- Seals a vacuum oven's square mouth against a flat glass pane.
- Datum: outer face of the chamber's tube, and the front of the flange round it.
- Tube: 458 mm square outside, corner radius 36 mm, standing 9 mm out of the flange. The flange is 33 mm wide.
- Pane: its face stops 17 mm from the flange when latched, and it may move 3 mm closer. It is free of its frame up to 33 mm from the tube.
- A screwed trim sheet, its back 2 mm in front of the flange, begins 31.5 mm from the tube. The opening behind it ends at 40.5 mm.
- Springs first press the pane with about 90 N; full vacuum then adds 25 kN.
- Up to 200 °C, solvent vapour, 70% ethanol. It must come off for washing.
- One per oven, 300 ovens a year.

Two very different loads need two features. For the first 90 N there is a thin lip, 2 mm at its root, that stands 3 mm above the rest and touches the pane early. It leans outward, so outside air gets beneath it and presses it harder on the glass.

Vacuum loads the pane over all that the lip encloses, about 500 mm square: 0.101 MPa x 247,000 mm² = 25 kN. For this there is a flat land, 11 mm wide and 17 mm high. Stretched on, it carries about 25,000 / 19,500 mm² = 1.3 MPa. Silicone of 70 Shore A should squeeze 1 to 2 mm, within the pane's 3 mm; that is to be tested.

The ring is moulded 435 mm square inside and stretched 5% over the 458 mm tube, so it grips without glue, cold or hot. That takes a pull of about 5 MPa x 0.05 x 470 mm² = 120 N along the ring, so it still goes on and off by hand. A 2 mm thick foot reaches about 5 mm behind the trim. The body stays about 3 mm clear of the trim's edge for heat growth.

The 5% is for 200 °C. Silicone grows about that much, so the inside of a ring moulded 456 mm square, which grips when cold, becomes 479 mm and the tube only 459 mm: such a ring comes loose by 10 mm a side and bows out against the trim. From 435 mm the inside becomes 457 mm and still grips. Its corner radius shrinks in proportion, from the tube's 36 mm to 34 mm. A plain inward offset would make it 24.5 mm and leave the hot ring 7 mm too long round the tube.

When hot, the body widens by about 2.1 mm and the tube moves out 0.7 mm, which the 3 mm beside the trim takes up. The stretch thins the ring by about 0.5 mm, which with the squeeze stays within the pane's 3 mm.

Compression moulding gives one ring without a joint. Side segments in the mould form the lip's underside.

The model, in CadQuery:

```python
"""Gasket. The leaning lip gives the first seal, the land bears the vacuum, and the foot lies behind the trim."""

import cadquery as cq

FRAME_Y = 85
BORE = 450
CORNER = 32
WALL = 4
SKIN = BORE / 2 + WALL
SEAT_Y = 87
GASKET_W, GASKET_H, GASKET_LIP = 29, 17, 3
GASKET_BORE = 435  # as moulded; stretched 5% over the chamber, it still grips when hot
GASKET_FOOT = 8


def rounded(outline):
    """A polygon of (u, v, corner radius)."""
    points = [p[:2] for p in outline]
    sketch = cq.Sketch().polygon(points + points[:1])
    for u, v, r in outline:
        if r:
            sketch = sketch.reset().vertices(cq.selectors.NearestToPointSelector((u, v, 0))).fillet(r)
    return sketch.reset()


def mouth(scale):
    """The chamber's outside outline, scaled with its corners."""
    straight = 2 * scale * (SKIN - CORNER - WALL)
    return cq.Workplane("XY").rect(straight, straight).offset2D(scale * (CORNER + WALL))


w, h, foot = GASKET_W, GASKET_H, SEAT_Y - FRAME_Y
lip = [(16, h - GASKET_LIP, 0), (22, h + GASKET_LIP - 1, 0), (21, h + GASKET_LIP, 0), (14, h - GASKET_LIP + 1, 0)]
profile = rounded([(0, 0, 0), (w + GASKET_FOOT, 0, 0), (w + GASKET_FOOT, foot, 0), (w, foot, 0), (w - 0.5, h - GASKET_LIP, 4),
                   *lip, (13, h, 0), (0, h, 2)])
bore = mouth(GASKET_BORE / (2 * SKIN))

result = (
    cq.Workplane("XZ", origin=(GASKET_BORE / 2, 0, 0))
    .placeSketch(profile)
    .sweep(bore)
)
```
